In the middle stage of an oil-filled gearbox, this wheel takes its drive from a 14-tooth pinion of module 1.25, 12 degrees left-hand, its profile shifted outwards by 0.35 module, and passes 82 N m at 62 rpm to its shaft, in either direction. Its axis lies 44.09 mm from the pinion's, and the ratio is 55:14. Measured from the ring that it rests on, the pinion's teeth run from 3.5 to 33.5 mm, and a circlip holds the wheel at 32.5 mm on a 20.01 mm shaft with a 6 x 6 x 28 key; up to 5 mm it stands inside a bearing boss, where another circlip's eyes leave an opening of 37 mm, and beyond that the case is clear to 74 mm across. The maker hardens gears but can't grind their flanks, and needs 6,000 of these a year.

Part of this wheel has to work inside a bearing boss. A 33 mm hub passes the circlip's eyes with 2 mm to spare all round. It is 6.5 mm long, so the teeth, 71.9 mm across, start 1.5 mm behind the boss. They then fill the remaining 26 mm up to the circlip, and the pinion covers them at both ends.

The teeth carry 82 / 0.0351 = 2.3 kN, or 90 N per millimetre of width. With flanks left as hobbed they need a hard skin, so the wheel is forged in 20MnCr5, turned, broached, hobbed and carburised. Only the bore is ground. The body stays solid between bore and teeth.

The profile is shifted inwards by 0.35 module. That matches the pinion's outward shift, and keeps the 44.09 mm centre distance. Against undercut the pinion's 14 teeth need only 0.13 module; the rest thickens their roots.

The 20 mm bore is 0.01 mm tight on the shaft. Warmed by 80 K it grows 20 x 80 x 0.0000115 = 0.018 mm and slides on by hand. The key carries the torque.

The part in FreeCAD (millimetres):

```python
"""Second wheel."""

import FreeCAD as App
import Part
from FreeCAD import Vector
from math import acos, atan, cos, degrees, pi, radians, sin, tan


def polar(r, angle):
    return Vector(r * cos(radians(angle)), r * sin(radians(angle)), 0)


STAGES = {1: (1, 13, 75, 1), 2: (1.25, 14, 55, -1), 3: (2, 13, 53, 1)}  # module, pinion, wheel, the pinion's hand
HELIX, PRESSURE, SHIFT, BACKLASH = 12, 20, 0.35, 0.06  # each gear is thinned by the backlash


def gear(stage, wheel):
    """Module, teeth, profile shift and helix angle."""
    module, small, large, hand = STAGES[stage]
    return (module, large, -SHIFT, -hand * HELIX) if wheel else (module, small, SHIFT, hand * HELIX)


def radii(stage, wheel):
    """Root, pitch and tip radius."""
    module, count, shift, _ = gear(stage, wheel)
    pitch = module * count / 2 / cos(radians(HELIX))
    return pitch + module * (shift - 1.25), pitch, pitch + module * (shift + 1)


def lead(stage, wheel):
    return 2 * pi * radii(stage, wheel)[1] / tan(radians(gear(stage, wheel)[3]))


WHEELS = {1: (15, 23, 18, 4, 12), 2: (20, 33, 32.5, 6.5, 26), 3: (34, 50, 53, 5, 44)}  # bore, hub, length, start and width of the teeth
KEYS = {5: (5, 3, 2.3), 6: (6, 3.5, 2.8), 8: (7, 4, 3.3), 10: (8, 5, 3.3)}  # DIN 6885, by width: height, depth in the shaft, in the hub
KEY_SEATS = {"end": (30, 8, 50, 30), 3: (34, 10, 50, 141.5), 2: (20, 6, 28, 96), 1: (15, 5, 16, 50), "motor": (19, 6, 28, 20)}  # shaft, width, length, middle


def turned(outline):
    """A closed outline of (radius, z), revolved."""
    points = [Vector(r, 0, z) for r, z in outline]
    face = Part.Face(Part.makePolygon(points + points[:1]))
    return face.revolve(Vector(0, 0, 0), Vector(0, 0, 1), 360)


def teeth(stage, wheel, start, width):
    """Helical involute teeth; the middle of a tooth lies on +X at the start."""
    module, count, shift, _ = gear(stage, wheel)
    root, pitch, tip = radii(stage, wheel)
    pressure = atan(tan(radians(PRESSURE)) / cos(radians(HELIX)))
    base = pitch * cos(pressure)
    half = (pi / 2 + 2 * shift * tan(radians(PRESSURE))) / count - BACKLASH / 2 / pitch + tan(pressure) - pressure
    low = max(base, root)
    flank = [(r, degrees(half - tan(acos(base / r)) + acos(base / r))) for r in [low + (tip - low) * (i / 5) ** 1.5 for i in range(6)]]
    flank[0] = (root, flank[0][1])
    rising, falling = [[polar(r, side * a) for r, a in flank] for side in (-1, 1)]
    rising_curve, falling_curve = Part.BSplineCurve(), Part.BSplineCurve()
    rising_curve.interpolate(rising)
    falling_curve.interpolate(falling)
    tooth = [
        rising_curve.toShape(),
        Part.Arc(rising[-1], polar(tip, 0), falling[-1]).toShape(),
        falling_curve.toShape(),
        Part.Arc(falling[0], polar(root, 180 / count), polar(root, 360 / count - flank[0][1])).toShape(),
    ]
    section = Part.Wire([edge.rotated(Vector(0, 0, 0), Vector(0, 0, 1), i * 360 / count) for i in range(count) for edge in tooth])

    # a straight spine, with a helix that turns the section
    turn = lead(stage, wheel)
    spine = Part.Wire([Part.makeLine(Vector(0, 0, 0), Vector(0, 0, width))])
    helix = Part.makeHelix(abs(turn), width, 1, 0, turn < 0)
    pipe = Part.BRepOffsetAPI.MakePipeShell(spine)
    pipe.setAuxiliarySpine(helix, True, 0)
    pipe.add(section)
    pipe.build()
    pipe.makeSolid()
    return pipe.shape().translated(Vector(0, 0, start))


stage = 2

bore, hub, length, start, width = WHEELS[stage]
key = KEY_SEATS[stage][1]
body = teeth(stage, True, start, width)
body = body.fuse(Part.makeCylinder(hub / 2, start))  # the teeth reach the other end of the hub
body = body.cut(turned([(0, 0), (bore / 2 + 0.5, 0), (bore / 2, 0.5), (bore / 2, length - 0.5), (bore / 2 + 0.5, length), (0, length)]))
body = body.cut(Part.makeBox(bore / 2 + KEYS[key][2], key, length, Vector(0, -key / 2, 0)))

result = body
Part.show(result)
```
